Background: first reduction wheel of a micro servo whose gears are all metal. Heights are from the wheel's underside.

Requirements:
- Driven 4.7:1 by a 10-tooth pinion, module 0.2, 20°, profile shift +0.4, at 5.7 mm centres; 1.3 N at the teeth, about 4,800 rpm, both directions.
- Carries a smaller pinion on its own axis and passes it 5.6 mN·m. That pinion ends in a stub of 12 teeth, module 0.2, shift +0.3, turned down to 2.6 mm, entering from above.
- A shaft of 1.47 mm stands 5.8 mm from the axis. Its 3 mm collar hangs over the wheel's rim at a height of 1.25.
- The wheel can rise 0.15 in service.
- The factory hobs only module 0.3 and coarser.
- 500,000 a year, greased.

Ten teeth at 4.7:1 give 47, and a shift of -0.4 keeps the 5.7 mm centres. The tips come to 9.64 mm across, which clears the neighbouring shaft by 0.25.

Thickness follows from the collar: 1.25 less 0.15 of rise leaves 1.10, so the wheel is 1.0. Tooth stress is only about 1.3 / (1.0 × 0.2 × 0.35) = 19 MPa, so room decides, not strength.

Module 0.2 is too fine for the hobs, and a punch for gaps 0.3 mm wide would be too slender for 1 mm plate. Metal injection moulding forms the teeth directly, in 420 stainless, which wears well against a softer pinion.

The centre is a toothed socket, broached after sintering. It is 0.02 tight on the stub's tips, which centres and holds it, snug on the flanks, which carry the torque, and clear of the roots. A 45° cone, 0.2 deep at the top, bevels the socket's teeth by 0.13 and guides the stub in.

The model, in build123d:

```python
"""First wheel."""

import math
from typing import NamedTuple
from build123d import *

LEAD_IN = 0.2
RUN = 0.03
PRESS = 0.02
CENTRES = 5.8
OUTPUT_X = 5.3
PIN_X = OUTPUT_X - CENTRES


class Teeth(NamedTuple):
    """Involute teeth of 20 degrees; the first is centred on +X."""

    module: float
    count: int
    shift: float
    backlash: float
    angle: float = 20

    @property
    def tip_d(self):
        return self.module * (self.count + 2 + 2 * self.shift)

    @property
    def root_d(self):
        return self.module * (self.count - 2.5 + 2 * self.shift)

    @property
    def base_d(self):
        return self.module * self.count * math.cos(math.radians(self.angle))

    @property
    def half_pitch(self):
        return 180 / self.count

    def half_tooth(self, d):
        """The angle from a tooth's middle to its flank, on the circle of diameter d."""
        a, b = math.radians(self.angle), math.acos(min(self.base_d / d, 1))
        thick = math.pi / 2 + 2 * self.shift * math.tan(a) - self.backlash / self.module
        return math.degrees(thick / self.count + math.tan(a) - a - math.tan(b) + b)


PINION_PLAY, WHEEL_PLAY = 0.005, 0.025
FIRST_TEETH = Teeth(0.2, 47, -0.4, WHEEL_PLAY)
FIRST_PINION_TEETH = Teeth(0.2, 12, 0.3, PINION_PLAY)


class Gear(NamedTuple):
    """A compound gear: a wheel, pressed on the turned-down teeth of its pinion. The bore is relieved under the wheel, where the press closes it."""

    x: float
    z: float
    wheel: Teeth
    wheel_t: float
    pinion: Teeth
    length: float
    stub_d: float
    bore: float
    relief_d: float


PIN_D = 1.2
GEAR_1 = Gear(PIN_X, 16.1, FIRST_TEETH, 1.0, FIRST_PINION_TEETH, 3.35, 2.6, PIN_D + RUN, 1.3)
DOWN = (Align.CENTER, Align.CENTER, Align.MAX)


def polar(r, degrees):
    return r * math.cos(math.radians(degrees)), r * math.sin(math.radians(degrees))


def toothed(teeth):
    """A gear's section. Each gap ends in a round root, below the reach of the mating tips."""
    with BuildSketch(mode=Mode.PRIVATE) as outline:
        foot = max(teeth.root_d + teeth.module / 2, teeth.base_d)
        flank = (foot, (2 * foot + teeth.tip_d) / 3, teeth.tip_d)
        with BuildLine():
            for k in range(teeth.count):
                middle = 2 * k * teeth.half_pitch
                rise, fall = ([polar(d / 2, middle + side * teeth.half_tooth(d)) for d in flank] for side in (-1, 1))
                ThreePointArc(rise)
                ThreePointArc(rise[-1], polar(teeth.tip_d / 2, middle), fall[-1])
                ThreePointArc(fall)
                ThreePointArc(fall[0], polar(teeth.root_d / 2, middle + teeth.half_pitch), polar(foot / 2, middle + 2 * teeth.half_pitch - teeth.half_tooth(foot)))
        make_face()
    return outline.sketch


def stub_socket(gear):
    """The splined hole in a wheel: tight on the tips of its pinion's stub, snug on the flanks and clear of the roots."""
    with BuildSketch(mode=Mode.PRIVATE) as socket:
        add(toothed(gear.pinion), rotation=gear.pinion.half_pitch)
        Circle((gear.stub_d - PRESS) / 2, mode=Mode.INTERSECT)
        Circle(gear.pinion.base_d / 2 + RUN / 2)
    return socket.sketch


def socket_mouth(gear):
    """The lead-in on the socket's teeth."""
    r = (gear.stub_d - PRESS - RUN) / 2
    return Pos(Z=gear.wheel_t) * Cone(r - LEAD_IN, r, LEAD_IN, align=DOWN, mode=Mode.PRIVATE)


gear = GEAR_1

with BuildPart() as wheel:
    with BuildSketch():
        add(toothed(gear.wheel))
        add(stub_socket(gear), mode=Mode.SUBTRACT)
    extrude(amount=gear.wheel_t)
    add(socket_mouth(gear), mode=Mode.SUBTRACT)

result = wheel.part
```
